Rotor shaft for a 2,000 rpm brushless motor with a gear pinion on its nose; 3,000 a year. All positions are from the nose end.

- Pinion: shank 8.52 mm, 21 long, with a 2.5 mm cross pin at 17. At peak it brings 3.6 N m, 775 N sideways and 650 N of thrust, acting 6 mm ahead of the nose and 5.1 mm off the axis.
- Rubbing seal for a 17 mm shaft, at 7.6 to 14.6, clear of the cross pin's hole.
- M20 × 1 lock nut, 6 wide, against a 6204 bearing at 26.8 to 40.8.
- Magnet core, bore 24, at 96 to 176, pressed on from the rear.
- 6202 bearing at 196.5 to 207.5, free to float in its housing.
- Encoder hub, bore 10, from 211.5, 10 deep, held by a set screw at 216.5.

The nut and seal go on over the nose. Grease lies in front of the seal.

Everything slides on from one end or the other, so the diameters fall both ways from a 28 mm body. That body gives the front bearing a 4 mm shoulder and the core a 2 mm one. The shaft is turned from quenched and tempered 42CrMo4, 220.5 mm long. The seal's track is hardened, then ground with the journals.

The nose is weakest in bending at the cross pin's hole, where 775 N × 23 mm plus 650 N × 5.1 mm is 21 N m. Over about 347 mm³ that is 61 MPa before the notch, which is low for this steel. The pinion's 8.5 mm hole stops 4.8 mm short of the 18.4 mm thread relief, so that section stays solid.

Both bearing journals are 0.01 mm over size, because the inner rings turn under a load that stands still and must be tight. The core's seat is 24 mm h6, knurled up to 24.05 mm from 104 mm to its rear end for the press fit, because a plain cylinder of 24.05 mm would take over 50 kN to press on. The 8 mm next to the shoulder stay plain. The program draws the knurl, like the thread, as a cylinder over its crests. A flat 0.5 mm deep at the tail takes the set screw, so its burr can't jam the hub.

CAD program (FreeCAD, mm):

```python
"""Motor shaft."""

import math
import FreeCAD as App
import Part
from FreeCAD import Vector

LEAD_IN = 0.5
SHOULDER_BREAK = 0.2
INPUT_FACE = 98.8
REAR_Y = 287
FRONT_BEARING, REAR_BEARING = (20, 47, 14), (15, 35, 11)
INPUT_SEAL = (17, 40, 7)
FRONT_JOURNAL, REAR_JOURNAL = (size[0] + 0.01 for size in (FRONT_BEARING, REAR_BEARING))  # k5
NUT_THREAD = 20
NUT_WIDTH = 6
HYPOID_PINION_WIDTH = 14
PINION_Y = 67.5
SHANK_D, SHANK_LENGTH, PIN_D, PIN_AT = 8.5, 21, 2.5, 17  # the shank stands on the floor of its hole; the pin lies two diameters in, where it no longer bends
FRONT_SEAT = 9.5
STACK = 80
STACK_Y = 177.5
STACK_END_Y = STACK_Y + STACK
CORE_BORE = 24
NOSE_Y, NOSE_D = PINION_Y + HYPOID_PINION_WIDTH, INPUT_SEAL[0] - 0.03  # the nose is the input seal's track, h11
FRONT_BEARING_Y = INPUT_FACE + FRONT_SEAT
THREAD_Y, THREAD_RELIEF = FRONT_BEARING_Y - NUT_WIDTH - 1, (18.4, 2)  # the relief lies half under the nut and half under the bearing: diameter, width
ROTOR_BODY_D, ROTOR_TAIL_D = 28, 22
KNURL_START, KNURL_D = 8, CORE_BORE + 0.05  # the core's seat is plain, h6, so far from the shoulder, then knurled; diameter over the crests
REAR_SEAT = -9
HUB_Y = REAR_Y + 6
HUB_BORE = 10
HUB_DEPTH = 10
FLAT_DEPTH = 0.5


def turned(points):
    """A turned shape, from (r, z) points."""
    outline = Part.makePolygon([Vector(r, 0, z) for r, z in points + points[:1]])
    return Part.Face(outline).revolve(Vector(0, 0, 0), Vector(0, 0, 1), 360)


def ring(bore, outside, start, end):
    return turned([(bore / 2, start), (outside / 2, start), (outside / 2, end), (bore / 2, end)])


def seat(d, depth, clear=2):
    """A bore with a lead-in."""
    return turned([(0, clear), (d / 2 + LEAD_IN, clear), (d / 2 + LEAD_IN, 0), (d / 2, -LEAD_IN), (d / 2, -depth), (0, -depth)])


def stepped(start, steps, bore=0, shoulders=()):
    """The outline of a shaft from (diameter, end) pairs; each outer corner has a lead-in, but is only broken at the shoulders named."""
    points, before = [(bore / 2, start)], 0
    for (d, end), after in zip(steps, [d for d, _ in steps[1:]] + [0]):
        rises = (max(d - other, 0) / 2 for other in (before, after))
        lead, tail = (rise if rise < LEAD_IN + 0.1 else SHOULDER_BREAK if z in shoulders else LEAD_IN for rise, z in zip(rises, (start, end)))
        points += [(d / 2 - lead, start), (d / 2, start + lead)] if lead else [(d / 2, start)]
        points += [(d / 2, end - tail), (d / 2 - tail, end)] if tail else [(d / 2, end)]
        start, before = end, d
    points.append((bore / 2, start))
    return [p for p, q in zip(points, points[1:] + points[:1]) if math.dist(p, q) > 1e-6]


SHAFT_END_Y = HUB_Y + HUB_DEPTH - 1
REAR_BEARING_Y = REAR_Y + REAR_SEAT
ROTOR_STEPS = [(d, y - NOSE_Y) for d, y in [
    (NOSE_D, THREAD_Y), (NUT_THREAD, FRONT_BEARING_Y), (FRONT_JOURNAL, FRONT_BEARING_Y + FRONT_BEARING[2]), (ROTOR_BODY_D, STACK_Y),
    (CORE_BORE, STACK_Y + KNURL_START), (KNURL_D, STACK_END_Y + 1), (ROTOR_TAIL_D, REAR_BEARING_Y), (REAR_JOURNAL, HUB_Y), (HUB_BORE - 0.02, SHAFT_END_Y)]]
FLAT_START = HUB_Y + 1.5 - NOSE_Y
THREAD_END, JOURNAL_START = (FRONT_BEARING_Y - NOSE_Y + way * THREAD_RELIEF[1] / 2 for way in (-1, 1))

shaft = turned(stepped(0, ROTOR_STEPS))
shaft = shaft.cut(ring(THREAD_RELIEF[0], ROTOR_BODY_D, THREAD_END, JOURNAL_START))
shaft = shaft.cut(seat(SHANK_D, SHANK_LENGTH).rotated(Vector(0, 0, 0), Vector(1, 0, 0), 180))
shaft = shaft.cut(Part.makeCylinder(PIN_D / 2, ROTOR_BODY_D, Vector(-ROTOR_BODY_D / 2, 0, PIN_AT), Vector(1, 0, 0)))
shaft = shaft.cut(Part.makeBox(2, HUB_BORE, HUB_DEPTH, Vector(HUB_BORE / 2 - FLAT_DEPTH, -HUB_BORE / 2, FLAT_START)))

result = shaft.removeSplitter()
Part.show(result)
```
